Design the clamp that holds a 0.8 mm spring plate flat on the foot plate of a levelling base. The plate has three tongues, and each must bend from a clean edge at 35 mm radius; a ball lifts it at 60 mm radius with 21 N, and with about 42 N when the instrument is carried on its tripod. Three M3 threads in the foot plate stand at 24 mm radius, at 120 degrees, each midway between two tongues. Above the spring plate 11 mm are free, and the middle 20 mm must stay open for a tripod screw and a laser beam. The place is outdoors and wet at times; 300 pieces a year are needed.

The bending edge has to be round and true, so this is a ring turned from 6061-T6 bar, 70 mm outside, then drilled and countersunk.

A tongue levers about the rim. With 42 N at 60 mm, the rim carries 42 × (60 - 24) / (35 - 24) = 137 N, as it lies 11 mm outside the screws' circle. The screws stand 41.6 mm apart, so the ring between them sees about 137 × 41.6 / 4 = 1,425 N mm. Its section is 20 mm wide and 3 mm thick, with a modulus of 30 mm³: 48 MPa, far below the alloy's yield.

The thickness of 3 mm also suits the sunk screws. Their countersinks are about 1.7 mm deep and leave 1.3 mm of the 3.4 mm holes below, and no heads stand up. The 30 mm bore keeps the screw and the beam clear.

The model, in CadQuery:

```python
"""Keeper disc."""

import cadquery as cq

SINK_D = 6.72  # ISO 10642 M3

disc = (
    cq.Workplane("XY")
    .circle(70 / 2)
    .circle(30 / 2)
    .extrude(3)
    .faces(">Z")
    .workplane(origin=(0, 0, 0))
    .polarArray(24, 30, 360, 3)
    .cskHole(3.4, SINK_D, 90)
)

result = disc
```
